A thermal imager rides in a weatherproof pod at the side of a robot's tilting head. This part is the pod's body. Origin: on the viewing axis, above the tilt axis; x sideways, y up, z forward.

- Hub: its face is at x = -62, its axis at y = -14, z = 0. It has a 36 mm spigot with an O-ring, and four M4 screws at z = ±24, 8 mm above and below its axis.
- Front plate: 10 mm thick, back at z = 128, sealed round its edge by a 2 mm rubber cord that slides in from the front.
- Rear cap: on a gasket at z = -124.
- Both are held by M4 screws at (±46, 25) and (±41, -44).
- Imager: 50 mm wide, 60 mm high, centred on the axis.
- Drive torque: up to 10 N m.
- Rain and low sun should be kept off the window. 200 a year.

Wall, screw ports and hub pad all run along the same axis, so one 6063 extrusion gives them together, without welds that could leak. The section is half round above, 124 mm wide, with cut lower corners and a 4 mm wall.

Inside, four ports take the M4 screws at both ends. Pads thicken the flat sides to 6 mm for the hub's threads. At 10 N m each hub screw carries 10/(4 × 0.025) = 100 N.

The front is sawn at 16°, so the top reaches 38 mm beyond the plate as a visor, while the bottom ends just past it. This keeps off steep rain and high sun, but not low sun: the window is 46 mm across and lies 40 mm behind the visor's edge, so all of it is shaded only from sun more than atan(83/40) = 64° above the viewing axis. A visor long enough for low sun would strike the robot when the pod tilts down, so the robot's rounds must be planned to keep the imager turned at least 80° away from a low sun. Nor does the visor keep off all rain: with the pod level, rain from ahead that slants more than atan(40/83) = 26° from upright wets the window, and so does upright rain once the pod looks up by more than that. In rain, which cools hot spots and hides them anyway, the robot must therefore keep the pod tilted straight down. Both rules are for the lead engineer to accept or change, since the camera on the head's other side turns and tilts with this pod: it too must look away from a low sun, and can't inspect in rain. The other choice in rain is to let the window get wet, which blinds the imager until it dries. Ahead of z = 128 the ports and pads are milled away, and their ends seat the plate.

The cord would be cut by a sharp edge. The mouth is therefore 0.6 mm wider all round, and a 20° ramp leads the cord into the sealing bore. The extrusion's own inside would not do as that bore: a width of 118 mm may come out 0.6 mm too wide, or 0.3 mm a side; of the cord's 0.4 mm squeeze only 0.1 mm is then left, too little to seal. The wall is therefore extruded 4 mm thick, and its inside is milled 118 mm wide ahead of z = 128. The camera pod's tube is cut from the same extrusion, so its designer is asked to have it milled alike. The hub's bore has a 30° ramp for its O-ring.

The part in FreeCAD (millimetres):

```python
"""Thermal tube."""

import math
import FreeCAD as App
import Part
from FreeCAD import Vector

PITCH = {2: 0.4, 3: 0.5, 4: 0.7, 5: 0.8, 6: 1, 8: 1.25, 12: 1}  # ISO coarse; M12 is fine
RING_RAMP = (0.6, 30)  # the width and angle of the ramp that an O-ring rides up
POD_UP = 14
POD_R = 62
POD_SIDE = 34
POD_BOTTOM = 66
POD_FLAT = 35
POD_WALL, POD_STOCK = 3, 1  # the wall round the front plate, and what is milled off its inside there
POD_PAD = 6
POD_BACK = -124
POD_FRONT = 158
VISOR = 16
FACE_Z = 128
FACE_T = 10
CORD_RAMP = (0.6, 20)  # the cord's lead-ins on the face and in the tube, to ISO 3601-2: width and angle
PORTS = [(s * x, y) for s in (-1, 1) for x, y in ((46, 25), (41, -44))]
POD_HUB_D, POD_HUB_HOLES = 36, [(a * 24, b * 8) for a in (-1, 1) for b in (-1, 1)]
UP, DOWN = Vector(0, 0, 1), Vector(0, 0, -1)


def tan(degrees):
    return math.tan(math.radians(degrees))


def drill(points, way, d, depth):
    """Cylinders that go from the points into the material."""
    return [Part.makeCylinder(d / 2, depth, point, way) for point in points]


def seat(point, way, d, depth, ramp):
    """A bore with a lead-in."""
    return [
        Part.makeCylinder(d / 2, depth, point, way),
        Part.makeCone(d / 2 + ramp[0], d / 2, ramp[0] / tan(ramp[1]), point, way),
    ]


RAMP_Z = FACE_Z + FACE_T - 1.5
RAMP_L = CORD_RAMP[0] / tan(CORD_RAMP[1])


def pod_outline(inset=0.0, radius=3):
    """Half round above, with cut corners below."""
    slant = math.degrees(math.atan2(POD_R - POD_FLAT, POD_BOTTOM - POD_SIDE))
    r = POD_R - inset
    knee = (r, inset * tan(slant / 2) - POD_SIDE)
    toe = (POD_FLAT - inset * tan((90 - slant) / 2), inset - POD_BOTTOM)
    points = [Vector(x, y, 0) for x, y in (
        (r, 0), knee, toe, (-toe[0], toe[1]), (-knee[0], knee[1]), (-r, 0))]
    edges = []
    last = points[0]
    for before, corner, after in zip(points, points[1:], points[2:]):
        u = (before - corner).normalize()
        v = (after - corner).normalize()
        half = u.getAngle(v) / 2
        start = corner + u * (radius / math.tan(half))
        end = corner + v * (radius / math.tan(half))
        middle = corner + (u + v).normalize() * (radius / math.sin(half) - radius)
        edges.append(Part.LineSegment(last, start).toShape())
        edges.append(Part.Arc(start, middle, end).toShape())
        last = end
    edges.append(Part.LineSegment(last, points[-1]).toShape())
    edges.append(Part.Arc(points[-1], Vector(0, r, 0), points[0]).toShape())
    return Part.Face(Part.Wire(edges))


def pod_bore(inset=0.0):
    """The inside of the tube's wall, as milled for the front plate and its cord."""
    return pod_outline(POD_WALL + inset, 6.5 - inset)


def pod_profile(length):
    """The extrusion: four screw ports, a pad in each side and a rib on top. The camera pod on the head's other side shares it, with its hub at +x and a lamp on the rib."""
    wall = pod_outline().extrude(UP * length).cut(pod_bore(POD_STOCK).extrude(UP * length))
    added = []
    for s in (-1, 1):
        x = s * (POD_R - POD_PAD / 2 - 0.5)
        added.append(Part.makeBox(POD_PAD - 1, 42, length, Vector(x - (POD_PAD - 1) / 2, -POD_UP + 1 - 21, 0)))
    added.append(Part.makeBox(16, POD_PAD - 1.5, length, Vector(-8, POD_R - POD_PAD, 0)))
    holes = []
    for x, y in PORTS:
        web = Part.makeBox(8, 7, length, Vector(0, -3.5, 0))
        web.Placement = App.Placement(Vector(x, y, 0), App.Rotation(UP, math.degrees(math.atan2(y, x))))
        added += [Part.makeCylinder(4.5, length, Vector(x, y, 0)), web]
        holes.append(Part.makeCylinder((4 - PITCH[4]) / 2, length, Vector(x, y, 0)))
    return wall.multiFuse(added).removeSplitter().cut(holes)


hub, inward = Vector(-POD_R, -POD_UP, 0), Vector(1, 0, 0)

tube = pod_profile(POD_FRONT - POD_BACK + 25).translated(Vector(0, 0, POD_BACK))
visor = Part.makeBox(300, 300, 150, Vector(-150, -150, 0))
visor.Placement = App.Placement(Vector(0, 0, POD_FRONT), App.Rotation(Vector(1, 0, 0), VISOR))
tube = tube.cut(visor)

tube = tube.cut(pod_bore().translated(Vector(0, 0, FACE_Z)).extrude(UP * 60))
mouth = pod_bore(-CORD_RAMP[0]).translated(Vector(0, 0, RAMP_Z))  # the cord passes the visor free, and rides up a ramp
tube = tube.cut(mouth.extrude(UP * 60))
ramp_end = pod_bore().translated(Vector(0, 0, RAMP_Z - RAMP_L))
tube = tube.cut(Part.makeLoft([mouth.OuterWire, ramp_end.OuterWire], True, True))

tube = tube.cut(
    drill([Vector(x, y, FACE_Z) for x, y in PORTS], DOWN, 4, 13)
    + drill([Vector(x, y, POD_BACK) for x, y in PORTS], UP, 4, 13)
)
for tool in seat(hub, inward, POD_HUB_D, POD_PAD + 1, RING_RAMP):
    tube = tube.cut(tool)
tube = tube.cut(drill([hub + Vector(0, y, z) for z, y in POD_HUB_HOLES], inward, 4, POD_PAD))

result = tube.removeSplitter()
Part.show(result)
```
